Where the arm's cable harness leaves the deck it is held between two halves. The rear half exists; please design the front one. Datum: the centre of the deck's slot, on the deck's top face.

The deck is 3 mm thick, and its slot is 38 mm long across the robot and 20 mm wide. There is an M3 thread 14 mm forward and 12 mm outboard. The halves meet on the plane through the slot's long axis. The rear one has 2.3 mm pilot holes, right through its body, which is some 9 mm thick there, at 15.5 mm to each side and 13 mm up. A pod stands 23 mm behind, so no tool gets in there.

The harness is 12 mm thick and soft, and leans 35° outboard. The rear half's channel is 11.4 mm across up to 10 mm above the deck, then flares at 45 mm radius. The harness swings with the arm and may be snagged with some 50 N. 50 a year, used dry.

The channel lies open at the joint and would draw straight out of a mould, but the upright hole for the deck screw would need a side core, and 50 a year won't pay for such a mould. So this half is sintered from PA12.

It completes the channel: 11.4 mm round a 12 mm harness, which is the squeeze that holds it against a snag, then the 45 mm flare, so that the swinging harness bends over a curve and not an edge.

- **Base:** half of a 44 mm disc, 8 mm thick, with one 3.4 mm hole for the M3 deck screw and room for its head.
- **Spigot:** 3 mm deep and 0.5 mm smaller than the slot. It lines the metal edge and locates the half.
- **Clamp screws:** both pass through from the front, away from the pod, in 3.4 mm holes. Their heads seat 6.5 mm from the joint, in 6.4 mm pockets.

Two raised bands run round the upper body.

The model, in FreeCAD:

```python
"""Deck clamp. The front half: both screws are driven from this side, away from the pod."""

import math
import FreeCAD as App
import Part
from FreeCAD import Vector

Y = Vector(0, 1, 0)
Z = Vector(0, 0, 1)
SIDES = (1, -1)  # left, right
CLEAR = {2.9: 3.4, 3: 3.4, 4: 4.5, 4.2: 4.5, 5: 5.5, 6: 6.6, 6.3: 6.6, 8: 9, 10: 11}
SHEET = 3
SQUEEZE = 0.6
GLAND_D = 44
GLAND_H = 25
GLAND_FLANGE = 8
GLAND_FEET, GLAND_SCREWS, GLAND_SEAT = [(s * 12, s * 14) for s in SIDES], [(s * 15.5, 13) for s in SIDES], -6.5
GLAND_GRIP, GLAND_LEAN, GLAND_BEND = 10, 35, 45  # it grips the harness up to this height, leans it outward, and lets it bend to this radius
GLAND_WAY = App.Rotation(Y, -GLAND_LEAN).multVec(Z)
GLAND_HOLE = (38, 20)  # a slot that lets the harness's plugs through the deck
HARNESS = 12


def along(at, way):
    """A place whose z points the given way."""
    return App.Placement(at, App.Rotation(Z, way))


def on_y(y, points):
    return [Vector(x, y, z) for x, z in points]


def on_z(z, points):
    return [Vector(x, y, z) for x, y in points]


def block(xs, ys, zs):
    size = [abs(b - a) for a, b in (xs, ys, zs)]
    return Part.makeBox(*size, Vector(min(xs), min(ys), min(zs)))


def boss(points, way, d, length):
    return [Part.makeCylinder(d / 2, length, at, way) for at in points]


def slot(length, width, z, height):
    r = width / 2
    c = length / 2 - r
    wire = Part.Wire([
        Part.LineSegment(Vector(-c, -r, z), Vector(c, -r, z)).toShape(),
        Part.Arc(Vector(c, -r, z), Vector(c + r, 0, z), Vector(c, r, z)).toShape(),
        Part.LineSegment(Vector(c, r, z), Vector(-c, r, z)).toShape(),
        Part.Arc(Vector(-c, r, z), Vector(-c - r, 0, z), Vector(-c, -r, z)).toShape(),
    ])
    return Part.Face(wire).extrude(Vector(0, 0, height))


def gripped(d):
    return d - min(SQUEEZE, d / 10)


def bell_mouth(at, way, d, grip, flare, r):
    """A cable's channel: it grips up to the given point, and opens from there along an arc of radius r."""
    neck = gripped(d) / 2
    rim = neck + r - math.sqrt(r**2 - flare**2)
    half = math.asin(flare / r) / 2
    points = on_y(0, [(neck, 0), (neck, -grip), (0, -grip), (0, flare), (rim, flare)])
    middle = Vector(neck + r - r * math.cos(half), 0, r * math.sin(half))
    arc = Part.Arc(points[-1], middle, points[0]).toShape()
    profile = Part.Face(Part.Wire(Part.makePolygon(points).Edges + [arc]))
    channel = profile.revolve(Vector(0, 0, 0), Z, 360)
    channel.Placement = along(at, way)
    return channel


def gland_half(keep):
    """Two halves squeeze the harness, which leaves through a bell mouth; their spigot lines the deck's slot."""
    gland = Part.makeCylinder(GLAND_D / 2, GLAND_FLANGE)
    core = Part.makeCylinder(15, GLAND_H - GLAND_FLANGE, Vector(0, 0, GLAND_FLANGE))
    ears = block((1 - GLAND_D / 2, GLAND_D / 2 - 1), (GLAND_SEAT, -GLAND_SEAT), (GLAND_FLANGE, GLAND_H))
    ears = ears.makeFillet(4, [e for e in ears.Edges if e.BoundBox.ZLength > 1])
    ribs = boss([Vector(0, 0, 11), Vector(0, 0, 19)], Z, 36, 4)
    spigot = slot(*(size - 0.5 for size in GLAND_HOLE), -SHEET, SHEET)
    gland = gland.fuse([core, ears, spigot] + ribs).removeSplitter()
    gland = gland.cut(bell_mouth(Z * GLAND_GRIP, GLAND_WAY, HARNESS, GLAND_H, GLAND_H, GLAND_BEND))
    gland = gland.cut(boss(on_z(0, GLAND_FEET), Z, CLEAR[3], GLAND_FLANGE))
    gland = gland.cut(boss(on_z(GLAND_FLANGE, GLAND_FEET), Z, 6.2, GLAND_H))
    return gland.cut(block((-GLAND_D, GLAND_D), (0, -keep * GLAND_D), (-SHEET, GLAND_H)))


clamp = gland_half(-1)
clamp = clamp.cut(boss(on_y(0, GLAND_SCREWS), -Y, CLEAR[2.9], -GLAND_SEAT))
clamp = clamp.cut(boss(on_y(GLAND_SEAT, GLAND_SCREWS), -Y, 6.4, 15))

result = clamp.removeSplitter()
Part.show(result)
```
